In a small air gripper, a piston with a 9 mm stem drives down to close the jaws. The stem needs a guide at the open end of the cylinder. Its 9 mm part is only 5.5 mm long and ends in a cone that spreads the jaws' rollers; it reaches the guide after 9 mm of the 14.5 mm travel.

- Cylinder bore 14 mm, widened to 14.8 mm at the open end by a lead-in 0.7 mm deep; the guide goes in from the open end and must stay there without screws.
- Below it the jaws' slot begins, so it may not stand out.
- A coil spring, 13.2 mm outside and 0.9 mm wire, rests on its upper face.
- When the jaws close on nothing, a 10.2 mm shoulder on the stem lands on it. The whole 75 N of the piston then bears on it.
- At the end of the piston's travel that shoulder is 3 mm above the slot.
- Two million strokes a year, little oil. 600 a year.

One ring does three jobs: guide, spring seat and stop. Phosphor bronze runs against a steel stem with little oil and bears the landing. The shoulder touches a ring of about 11 mm², so 75 N makes 7 MPa.

The bore is 9.1 mm, a loose guide, because the piston's head already centres the other end. It guides only over the last 5.5 mm of the travel; before that the cone runs free in it, and the head and the jaws' rollers keep the stem in line. The outside is 14.05 mm and is pressed into the 14 mm cylinder. The lead-in and the ring's own upper edge leave 2.1 mm of its length to grip. The press has to hold the 75 N and the knock of an empty grip, which is to be tested.

It is 3 mm long, so it meets the shoulder just at the end of the travel. The upper face is flat and reaches to the cylinder's wall, so the spring's end coil is fully supported. Edges are broken by 0.2 mm, enough to start the press. It is turned and bored from bar.

CAD program (CadQuery, mm):

```python
"""Wedge bush."""

import cadquery as cq

GRIP_BORE = 14
WEDGE_D = 9
GRIP_BUSH_H = 3


def sleeve(bore, d, length, edge=0.3):
    r, s = d / 2, bore / 2
    return (
        cq.Workplane("XY")
        .circle(r)
        .circle(s)
        .extrude(length)
        .faces("<Z or >Z")
        .edges()
        .chamfer(edge)
    )


result = sleeve(WEDGE_D + 0.1, GRIP_BORE + 0.05, GRIP_BUSH_H, 0.2)
```
